Closing a greased worm drive from above, this part also carries the upper end of its output shaft. The datum is the case's top face on the output axis, z up. A flanged bush, 10 mm across with a 14 x 2 flange, is pressed in from below; its flange lies between z = 8.9 and 10.9 and its body ends at 14.9. It takes about 65 N sideways. The wheel below is 62 mm across. A 10 x 4 mm ball bearing, centred at (-34.2, 18.5, 6.5) with its axis along y, lies in a pocket open at the top, between 1.5 mm shoulders with a slot 7.6 mm wide; it lifts with up to 12 N and pushes 70 N endways. The case has 2 mm dowels at (30, 16) and (-44, -10) and passes 2.2 mm screws up at (14.4, 30.8), (27.9, -19.5) and (-42.6, 4). Its motor wall, 2.5 mm thick, closes the side at y = -26.5 from x = -47 to -21. The ceiling is at z = 16. Yearly number: 100,000.

The upper bush must stand exactly over the lower one, so the lid is located by the dowels and not by its screws. Their holes are reamed to 2.02 mm, just free on the pins.

It is a PA6-GF30 moulding, stiff enough for 65 N at the bush. The shell has 1.5 mm walls and is 13.5 mm high; a boss round the bush rises to 14.9 mm, still under the ceiling. The seat is 9.93 mm, a 0.07 mm press fit, and the flange bears against its lower face.

A saddle hangs from the roof over the ball bearing. It holds the bearing down with 0.05 mm of play, and its two cheeks close the open top of the pocket's shoulders, so thrust is borne there as well. Three bosses take thread-forming screws from below and are blind at the top, so no grease gets out past the screws. The core draws downward, so the bosses narrow toward the foot inside the room and toward the top outside it. The screw boss at (-42.6, 4) and the dowel boss at (-44, -10) stand partly in the room, and there they taper from 4.8 mm across under the roof to 4.6 mm at the foot; with their outer taper carried on inside, they would catch the core by 0.1 mm a side. The 1.1 mm of the bush's boss below the roof narrows downward too, by 0.02 mm a side, and would catch by as much if it leaned the other way. One side is cut away where the motor's wall closes the box, with 0.13 mm of play at the foot; the drafted faces lean apart, so it grows to 0.37 mm at the roof.

The model, in FreeCAD:

```python
"""Gear lid. The origin is on the output axis, 26.5 mm below the case's top face; z is up."""

import math
import FreeCAD as App
import Part
from FreeCAD import Vector

DRAFT, PIN_DRAFT = 1, 0.5
THIN = 1.5
PLAY = 0.15  # between mouldings, a side
SMALL_PILOT = 1.7
SMALL_BOSS = 4.6
HEIGHT = 78
WORM_X = -34.2
WORM_Z = 33
GEAR_HUB_TO = 2
MOTOR_Y = -26.5
CASE_Z = 25
CASE_R = 33.1
MOTOR_WALL = 2.5
CASE_BOX, CASE_NARROW = (-47, -21, 24.3), 4  # round the worm: from x, to x, to y; it narrows toward the bearing
INNER_CORNER = 0.001  # radius at the root, where the round and the box meet; it grows with the draft
LID_Z = 40
SADDLE_Z = 36
BEARING_D = 10
BEARING_W = 4
BEARING_Y = 18.5
BEARING_PLAY, BEARING_SHOULDER = 0.05, 7.6
LID_SCREWS, LID_DOWELS = [(14.4, 30.8), (27.9, -19.5), (-42.6, 4)], [(30, 16), (-44, -10)]
DOWEL_D = 2
DOWEL_FIT = 0.02
UPPER_BUSH = (6, 10, 6, 14)
BUSH_FLANGE, BUSH_PRESS, END_PLAY = 2, 0.07, 0.4
UPPER_BUSH_Z = WORM_Z + GEAR_HUB_TO + END_PLAY


def tan(angle):
    return math.tan(math.radians(angle))


def post(d, root, tip, draft=DRAFT, at=(0, 0)):
    """A round boss or core pin, d across at its tip."""
    height = abs(tip - root)
    return Part.makeCone(d / 2 + height * tan(draft), d / 2, height, Vector(at[0], at[1], root), Vector(0, 0, 1 if tip > root else -1))


def pilot(d, mouth, bottom, at):
    """The cored hole of a thread-forming screw, d across at its mouth."""
    return post(d - 2 * abs(bottom - mouth) * tan(PIN_DRAFT), mouth, bottom, PIN_DRAFT, at)


def slab(length, width, root, tip, at, draft=DRAFT):
    """A rectangular block centred on at, narrowing from height root toward height tip."""
    wires = []
    for z, shrink in ((root, 0), (tip, abs(tip - root) * tan(draft))):
        x, y = length / 2 - shrink, width / 2 - shrink
        corners = [(-x, -y), (x, -y), (x, y), (-x, y), (-x, -y)]
        wires.append(Part.makePolygon([Vector(at[0] + u, at[1] + v, z) for u, v in corners]))
    return Part.makeLoft(wires, True, True)


def case_plan(inset, shrink, z):
    """The outline of the case at height z, drawn in by the draft's shrink."""
    x0, x1, y1 = CASE_BOX
    left, right, bottom, top = x0 + inset, x1 - inset, MOTOR_Y + inset, y1 - inset
    r = CASE_R - inset
    slope = CASE_NARROW / (top - bottom)
    slant = math.hypot(1, slope)
    axis = Vector(0, 0, z)

    def line(a, b):
        return Part.LineSegment(a, b).toShape()

    def arc(a, b, c):
        return Part.Arc(a, b, c).toShape()

    def inner_corner(centre, normal):
        """Its points on the box, midway and on the round."""
        radius = shrink + INNER_CORNER
        inward = (axis - centre).normalize()
        middle = (normal + inward).normalize()
        return [centre + direction * radius for direction in (normal, middle, inward)]

    # where the round meets the box
    reach = r + INNER_CORNER
    side = right + INNER_CORNER
    side_y = math.sqrt(reach**2 - side**2)
    low = inner_corner(Vector(side, -side_y, z), Vector(-1, 0, 0))
    box_corner = math.hypot(right, top) > r  # the box's upper right corner stands out of the round
    if box_corner:
        high = inner_corner(Vector(side, side_y, z), Vector(-1, 0, 0))
    else:
        end = top + INNER_CORNER
        high = inner_corner(Vector(-math.sqrt(reach**2 - end**2), end, z), Vector(0, -1, 0))

    # the rounded corner by the bearing
    radius = 3 - inset
    centre = Vector(left + slope * (top - radius - bottom) + radius * slant, top - radius, z)
    up, out = Vector(0, 1, 0), Vector(-1 / slant, slope / slant, 0)
    round_start, round_middle, round_end = [centre + direction * (radius - shrink) for direction in (up, (up + out).normalize(), out)]

    a = Vector(left + shrink * (slant + slope), bottom + shrink, z)
    b = Vector(right - shrink, bottom + shrink, z)
    edges = [line(a, b), line(b, low[0]), arc(*low), arc(low[2], Vector(r - shrink, 0, z), high[2]), arc(high[2], high[1], high[0])]
    if box_corner:
        c = Vector(right - shrink, top - shrink, z)
        edges += [line(high[0], c), line(c, round_start)]
    else:
        edges.append(line(high[0], round_start))
    edges += [arc(round_start, round_middle, round_end), line(round_end, a)]
    return Part.Wire(edges)


def drafted_case(root, tip, inset=0):
    """The case's plan at height root, narrowing toward height tip."""
    return Part.makeLoft([case_plan(inset, 0, root), case_plan(inset, (tip - root) * tan(DRAFT), tip)], True, True)


def lid_notch():
    """The side of the lid that the motor's wall closes."""
    at = (CASE_BOX[1] + PLAY - CASE_R, MOTOR_Y + MOTOR_WALL + PLAY - CASE_R)
    return slab(2 * CASE_R + 0.2, 2 * CASE_R + 0.2, LID_Z, CASE_Z + THIN, at, PIN_DRAFT)


foot, seat = CASE_Z + THIN, UPPER_BUSH_Z + BUSH_FLANGE

# its core draws downward, so the bosses in it narrow toward the foot
room = drafted_case(foot, LID_Z - THIN, THIN)
for at in LID_SCREWS + LID_DOWELS:
    room = room.cut(post(SMALL_BOSS, LID_Z - THIN, foot, PIN_DRAFT, at))
room = room.cut(post(UPPER_BUSH[3], LID_Z - THIN, seat))

lid = drafted_case(foot, LID_Z)
for at in LID_SCREWS + LID_DOWELS:  # outside the room the bosses narrow toward the top
    lid = lid.fuse(post(SMALL_BOSS, foot, LID_Z, PIN_DRAFT, at))
lid = lid.cut(room)
for at in LID_SCREWS:
    lid = lid.cut(pilot(SMALL_PILOT, foot, LID_Z - THIN, at))
lid = lid.fuse(post(UPPER_BUSH[3], LID_Z, UPPER_BUSH_Z + UPPER_BUSH[2]))
lid = lid.cut(Part.makeCylinder((UPPER_BUSH[1] - BUSH_PRESS) / 2, HEIGHT))
for x, y in LID_DOWELS:
    lid = lid.cut(Part.makeCylinder((DOWEL_D + DOWEL_FIT) / 2, LID_Z, Vector(x, y, 0)))

# a saddle holds the worm's bearing down and closes its shoulders
lid = lid.fuse(slab(BEARING_SHOULDER - 2 * PLAY, BEARING_W + 2 * (BEARING_PLAY + THIN), LID_Z - THIN, SADDLE_Z, (WORM_X, BEARING_Y), PIN_DRAFT))
for radius, width in ((BEARING_D / 2 + BEARING_PLAY, BEARING_W + 2 * BEARING_PLAY), (BEARING_SHOULDER / 2, 2 * BEARING_W)):
    lid = lid.cut(Part.makeCylinder(radius, width, Vector(WORM_X, BEARING_Y - width / 2, WORM_Z), Vector(0, 1, 0)))
lid = lid.cut(lid_notch())

result = lid.removeSplitter()
Part.show(result)
```
